When a lighter's cap swings open by 90°, this part must carry the spark wheel round with it; when the cap shuts, it must slip back over the wheel's teeth so lightly that the flint's friction holds the wheel still. It works inside the cap, around the 2.4 mm axle. Measured from the centre plane, the cap's inner face is at 3.8 mm and the wheel's hub, 3.6 mm across, ends at 3.5 mm. The wheel has nine ratchet teeth on its side. Their roots lie 1.9 mm from the centre plane, and they step up about 0.35 mm at a radius of 2.5 mm. A 1.2 mm pin fixed in the cap crosses 1.8 mm ahead of the axle and 3.6 mm above it. Driving takes about 6 N at the teeth. 100,000 a year.

Only 0.3 mm is free between hub and cap, so the pawl is a flat plate of hard 301 stainless spring strip, 0.15 mm thick. Its 2.5 mm hole sits on the axle, and a fork with a 1.25 mm slot takes the cap's pin, so it turns with the cap and needs no fastening.

A finger 1.1 mm wide and 6.8 mm long is cut free beside the hub and bent 14.7° toward the wheel, down to the tooth roots. It pushes along its own length. Held at its tip by the tooth, such a strut buckles at about 25 N, against the 6 N needed. On the way back each tooth lifts it 0.35 mm, which takes only 0.2 N more and adds 1.5 x 190,000 x 0.15 x 0.35 / 6.8² = 324 MPa, well within hard strip.

It is blanked and bent in a press, with the finger set a little further than it sits so that it keeps pressing on the ratchet.

CAD program (CadQuery, mm):

```python
"""Pawl, with the axle at the origin and z pointing out to the cap; z = 0 lies 3.65 mm from the centre plane.

It is drawn with its finger along x. Turned by PAWL_TURN degrees about z it sits as in the shut cap, with -x ahead and y up.
"""

from math import cos, radians, sin
import cadquery as cq

PIVOT_HOLE = 2.5
PIN_AT = cq.Vector(-1.8, 3.6)
PIN_D = 1.2
PAWL_T, PAWL_HUB_R, PAWL_BEND_R, PAWL_ANGLE, PAWL_TURN = 0.15, 1.75, 0.8, 14.7, -10
FINGER_ROOT, FINGER_IN, FINGER_OUT, PAWL_REAR, PAWL_FORK_W = 6.8, 2, 3.1, 7.8, 2.5
FINGER_L = (FINGER_ROOT - (PAWL_BEND_R + PAWL_T) * sin(radians(PAWL_ANGLE))) / cos(radians(PAWL_ANGLE))


def rounded(thickness, *corners):
    """A plate on a polygon of (place, corner radius)."""
    plate = cq.Workplane("XY").polyline([cq.Vector(place) for place, _ in corners]).close().extrude(thickness)
    for place, radius in corners:
        if radius:
            middle = cq.Vector(place) + cq.Vector(0, 0, thickness / 2)
            plate = plate.edges("|Z").edges(cq.selectors.NearestToPointSelector(middle.toTuple())).fillet(radius)
    return plate


def pawl_plate():
    """Corners of the pawl, with a fork for the cap pin."""
    turn = radians(-PAWL_TURN)
    key = cq.Vector(PIN_AT.x * cos(turn) - PIN_AT.y * sin(turn), PIN_AT.x * sin(turn) + PIN_AT.y * cos(turn))
    along = key.normalized()
    aside = cq.Vector(-along.y, along.x)
    prong, root = key + along * 0.2, key - along * (PIN_D / 2 + 0.1)
    outer, inner = aside * (PAWL_FORK_W / 2), aside * ((PIN_D + 0.05) / 2)
    return [((PAWL_REAR, 0.8), 0.3), ((PAWL_REAR, FINGER_OUT), 0.3), ((FINGER_ROOT, FINGER_OUT), 0), ((FINGER_ROOT, PAWL_HUB_R), 0),
            ((-0.4, PAWL_HUB_R), 0.3), (prong - outer, 0.2), (prong - inner, 0.2), (root - inner, 0.5), (root + inner, 0.5),
            (prong + inner, 0.2), (prong + outer, 0.2), ((-0.6, -PAWL_HUB_R - 0.35), 1.6)]


def on_bend(radius, angle):
    """A point of the finger's bend, at an angle from its start."""
    return (FINGER_ROOT - radius * sin(radians(angle)), -PAWL_BEND_R + radius * cos(radians(angle)))


plate = rounded(PAWL_T, *pawl_plate()).faces(">Z").workplane(origin=(0, 0, 0)).hole(PIVOT_HOLE)

run, drop = FINGER_L * cos(radians(PAWL_ANGLE)), FINGER_L * sin(radians(PAWL_ANGLE))
finger = (
    cq.Workplane("XZ", origin=(0, FINGER_OUT, 0))
    .moveTo(FINGER_ROOT, PAWL_T)
    .threePointArc(on_bend(PAWL_BEND_R + PAWL_T, PAWL_ANGLE / 2), on_bend(PAWL_BEND_R + PAWL_T, PAWL_ANGLE))
    .line(-run, -drop)
    .line(PAWL_T * sin(radians(PAWL_ANGLE)), -PAWL_T * cos(radians(PAWL_ANGLE)))
    .lineTo(*on_bend(PAWL_BEND_R, PAWL_ANGLE))
    .threePointArc(on_bend(PAWL_BEND_R, PAWL_ANGLE / 2), (FINGER_ROOT, 0))
    .close()
    .extrude(FINGER_OUT - FINGER_IN)
)

result = plate.union(finger)
```
